The 16 litre pesticide tank of a spraying drone is closed by this cap, which crews in wet gloves open at every refill. The tank's neck is 100 mm across and leans 42°, so liquid can lie against the joint. Below its rim, from 4 to 14 mm down, it carries two turns of a right-hand ridge: 5 mm pitch, 2.5 mm high, 1.4 mm wide at the crest, with 15° flanks. At least 22 mm of neck is free below the rim, the lowest 4 mm of it rounded into the tank with a 4 mm radius. A flat gasket, 86 mm inside, 101 mm outside and 2 mm thick, lies on the rim and should be squeezed to 1.7 mm. Air must enter as the tank empties, through a push-in breather made for a 6 mm hole in a 3 mm wall. We make 300 a year, and our moulds can't unscrew a threaded core.

PP stands up to pesticides and moulds well. As no core can unscrew, the cap is moulded with a plain drafted bore, and the thread is cut on a lathe. At 300 a year that costs less than a special mould.

The finished bore is 101 mm, so the neck's ridge overlaps the cap's thread by 2 mm on each side. That keeps hold even when a soft plastic neck goes a little out of round. The groove has 0.5 mm of play and leaves about 2 mm of wall behind it. Near the top, a relief groove 5 mm wide gives the threading tool room to run out.

The skirt is 20 mm deep, which covers the whole ridge and still clears the tank. Twenty ribs round the outside, about 114 mm across, give wet gloves a grip. The top is 3 mm thick with a 6 mm hole in its middle for the breather.

CAD program (CadQuery, mm):

```python
"""Tank cap."""

import math
import cadquery as cq

NECK_D = 100
CAP_WALL = 3
CAP_SKIRT = 20
GASKET_SQUEEZED = 1.7
VENT_D = 6
CAP_RELIEF, CAP_RELIEF_DEPTH = (-7, -2), 2.6  # where the threading tool runs out
NECK_PITCH = 5
NECK_THREAD_TOP = -4
NECK_PLAY = 0.5
RIDGE_H, RIDGE_TIP, RIDGE_FLANK, RIDGE_TURN = 2.5, 1.4, 15, 40  # neck and cap overlap by 2 a side


def tan(degrees):
    return math.tan(math.radians(degrees))


def turned(profile):
    """A round piece about z from its (radius, z) outline."""
    return cq.Workplane("XZ").polyline(profile).close().revolve(360, (0, 0, 0), (0, 1, 0))


def ridge_tip(play):
    """The width of a ridge's crest, or with play of the groove's floor."""
    return RIDGE_TIP + play - 2 * play * tan(RIDGE_FLANK)


def thread_ridge(radius, start, turns, play=0):
    """A right-hand ridge round a neck of that radius, turn by turn upward from start. With play, it is the groove in the cap."""
    sunk, crest = radius - 0.5, radius + RIDGE_H + play
    tip = ridge_tip(play) / 2
    foot = tip + (crest - sunk) * tan(RIDGE_FLANK)
    helix = cq.Wire.makeHelix(NECK_PITCH, NECK_PITCH, radius)
    turn = (
        cq.Workplane("XZ")
        .polyline([(sunk, foot), (crest, tip), (crest, -tip), (sunk, -foot)])
        .close()
        .sweep(cq.Workplane(obj=helix), isFrenet=True)
        .rotate((0, 0, 0), (0, 0, 1), RIDGE_TURN)
    )
    return [turn.translate((0, 0, start + k * NECK_PITCH)) for k in range(turns)]


CAP_TURNS = 4
CAP_GROOVE_START = NECK_THREAD_TOP - GASKET_SQUEEZED + NECK_PLAY / 2 - 0.02 - CAP_TURNS * NECK_PITCH  # its lower flank bears on the neck's ridge


def cap_room(neck_d, skirt):
    """The drafted bore as it is moulded, with stock for the lathe."""
    r = neck_d / 2 + NECK_PLAY - 0.2
    return turned([(0, 0), (r - skirt * tan(1), 0), (r, -skirt), (0, -skirt)])


def cap_moulding(neck_d, skirt, ribs):
    """A ribbed cap; its ceiling lies on z = 0."""
    r = neck_d / 2 + RIDGE_H + CAP_WALL - 0.5
    body = turned([(VENT_D / 2, -skirt), (r + 0.5, -skirt), (r, CAP_WALL - 1.5), (r - 1.6, CAP_WALL), (VENT_D / 2, CAP_WALL)])
    grip = (
        cq.Workplane("XY")
        .workplane(offset=-skirt)
        .polarArray(r, 0, 360, ribs)
        .rect(4, 3)
        .extrude(skirt, taper=1)
    )
    return body.union(grip).cut(cap_room(neck_d, skirt))


def cap_bore(neck_d, skirt):
    r = neck_d / 2 + NECK_PLAY
    return [(r + 1, -skirt), (r, 1 - skirt), (r, 0)]


def screw_cap(neck_d, skirt, ribs):
    bore, (low, high) = neck_d / 2 + NECK_PLAY, CAP_RELIEF
    relief = cq.Workplane("XY").workplane(offset=low).circle(bore + CAP_RELIEF_DEPTH).extrude(high - low)
    cap = (  # the thread is turned, for no core here unscrews
        cap_moulding(neck_d, skirt, ribs)
        .cut(turned([(0, 0), *cap_bore(neck_d, skirt)[::-1], (0, -skirt)]))
        .cut(relief)
    )
    for turn in thread_ridge(neck_d / 2, CAP_GROOVE_START, CAP_TURNS, NECK_PLAY):
        cap = cap.cut(turn)
    return cap


TANK_CAP = (NECK_D, CAP_SKIRT, 20)

result = screw_cap(*TANK_CAP)
```
